A brass pinion with 12 teeth of module 0.5, 20° and a profile shift of +0.35 drives this gear at 5:1 on 18 mm centres, and the gear turns a drone's hollow rotor mast. Taking the underside of the mast's lower bearing as datum, the pinion's teeth lie 0.5 to 5.5 mm below it, the mast's end 6.2 mm below with a knurl 6.2 mm across up to 1 mm below, and another gear begins 7.5 mm below; a 3 mm shaft comes out of the mast's end and must pass freely. The gear has to push 10 N of rotor lift into the bearing's inner ring, 7.9 mm outside, without touching the outer one. Peak torque is 0.34 N m and lasting torque 0.2 N m at 2,500 rpm, it runs without oil in a housing of 16.9 mm inner radius, and the yearly need is 20,000.

Dry running against brass suits acetal, and 20,000 a year suits a mould.

The ratio gives 60 teeth, and a profile shift of −0.35 answers the pinion's and keeps the 18 mm centres. At the peak a tooth takes 0.34 / 0.015 = 23 N. The negative shift and the backlash thin the tooth, so its form factor is only near 0.3; on a face 4 mm wide that is about 38 MPa at its root. Acetal yields near 65 MPa, so the tooth stands a short peak. Over millions of turns acetal bears only near 30 MPa; the lasting torque puts 38 × 0.2 / 0.34 = 22 MPa on the root, which is within that. From sharp corners at the root acetal would still crack under repeated load, so each corner has a radius of 0.15 mm. The gap at the root is 0.5 mm wide and has room for two, and they end below the part of the flank that the pinion touches. The pinion's teeth overlap the face by 0.5 mm at each end.

A nose 7.8 mm across rises to the bearing and touches only the inner ring. The bore is 6.12 mm, so the mast's knurl bites by 0.08 mm on diameter; that grip passes both torque and lift. At its lower end a 0.8 mm lip stops the mast, and a 4.5 mm hole lets the inner shaft through.

The web is 1.6 mm thick with six 4 mm windows, which keeps the wheel light. The gate sits on the end of the hub, so that the teeth stay clean.

The part in build123d (millimetres):

```python
"""Outer gear. z = 0 is the underside of the toothed rim, 5 mm below the underside of the mast's lower bearing; z points up."""

import math
from build123d import *

EZ = Vector(0, 0, 1)
SIDES = (-1, 1)
DRAFT = 0.6  # degrees, on moulded walls
LEAD_IN = 0.3
KNURL_D = 6.2
BUSH_D = 4.5
DECK_BEARING_Z = 145.5
SPACER_D = 7.8
MODULE = 0.5
GEAR_TEETH = 60
SHIFT = 0.35
BACKLASH = 0.06
ROOT_FILLET = 0.15  # acetal cracks from sharp corners under repeated load
GEAR_W = 4
OUTER_GEAR_Z = 140.5
GEAR_HUB_FOOT, TUBE_FOOT = 138.5, 139.3  # the tube's end stops on a lip in the outer gear


def facing(at, way, x_dir=None):
    """The plane through a point, square to a direction."""
    return Plane(origin=at, x_dir=x_dir, z_dir=way) if x_dir else Plane(origin=at, z_dir=way)


def peg(at, way, d, length, mode=Mode.ADD, draft=DRAFT):
    """A round boss or cored hole: d across at its root, narrowing by its draft."""
    tip = d / 2 - length * math.tan(math.radians(draft))
    add(Solid.make_cone(d / 2, tip, length, facing(at, way)) if draft else Solid.make_cylinder(d / 2, length, facing(at, way)), mode=mode)


def bore(at, way, d, length, lead=0.0):
    """A straight hole, with a lead-in at its mouth."""
    peg(at, way, d, length, Mode.SUBTRACT, 0)
    if lead:
        peg(at, way, d + 2 * lead, lead, Mode.SUBTRACT, 45)


def outline(plane, points, radius=0.0):
    with BuildSketch(plane) as sketch:
        Polygon(*points, align=None)
        if radius:
            fillet(sketch.vertices(), radius)
    return sketch.sketch


def turned(points, mode=Mode.ADD):
    """Revolves a half section of (radius, z) about the z axis."""
    revolve(outline(Plane.XZ, points), Axis.Z, mode=mode)


def teeth(count, shift, turn=0.0):
    """Involute teeth of 20 degrees; turn, in pitches, is where the first one stands."""
    angle = math.radians(20)
    pitch = MODULE * count / 2
    base, root, tip = pitch * math.cos(angle), pitch - MODULE * (1.25 - shift), pitch + MODULE * (1 + shift)
    involute = lambda a: math.tan(a) - a
    half = lambda r: (MODULE * (math.pi / 2 + 2 * shift * math.tan(angle)) - BACKLASH) / (2 * pitch) + involute(angle) - involute(math.acos(min(base / r, 1)))
    point = lambda k, way, r: (r * math.cos(a := 2 * math.pi * (k + turn) / count + way * half(r)), r * math.sin(a))
    start = max(base, root)
    edges = []
    for k in range(count):
        flanks = [Edge.make_three_point_arc(*(point(k, way, r) for r in (start, (start + tip) / 2, tip)[::-way])) for way in SIDES]
        undercuts = [Edge.make_line(point(k, way, root), point(k, way, start)) for way in SIDES if start > root]
        edges += [*flanks, *undercuts, Edge.make_line(point(k, -1, tip), point(k, 1, tip)), Edge.make_line(point(k, 1, root), point(k + 1, -1, root))]
    return Face(Wire(edges))


GEAR_RIM_R, GEAR_WEB, GEAR_HUB_D = 12.6, 1.6, 10


def gear_wheel(hub_d):
    """Toothed rim on a web with six windows, standing on z = 0."""
    with BuildPart() as wheel:
        toothed = teeth(GEAR_TEETH, -SHIFT, 0.5)
        corners = toothed.vertices().filter_by(lambda v: math.hypot(v.X, v.Y) < MODULE * GEAR_TEETH / 2)  # at the roots, inside the pitch circle
        extrude(toothed.fillet_2d(ROOT_FILLET, corners), GEAR_W, dir=EZ)
        for z, way in ((0, 1), (GEAR_W, -1)):
            depth = way * (GEAR_W - GEAR_WEB) / 2
            turned([(hub_d / 2, z), (GEAR_RIM_R, z), (GEAR_RIM_R - 0.2, z + depth), (hub_d / 2 + 0.2, z + depth)], Mode.SUBTRACT)
        with PolarLocations(8.8, 6):
            Hole(2)
    return wheel.part


foot, top = GEAR_HUB_FOOT - OUTER_GEAR_Z, DECK_BEARING_Z - OUTER_GEAR_Z
with BuildPart() as gear:
    add(gear_wheel(GEAR_HUB_D))
    peg((0, 0, 0), -EZ, GEAR_HUB_D, -foot)
    peg((0, 0, GEAR_W), EZ, SPACER_D, top - GEAR_W)  # this nose passes the lift to the bearing's inner ring
    bore((0, 0, top), -EZ, KNURL_D - 0.08, DECK_BEARING_Z - TUBE_FOOT, LEAD_IN)
    bore((0, 0, top), -EZ, BUSH_D, top - foot)

result = gear.part
```
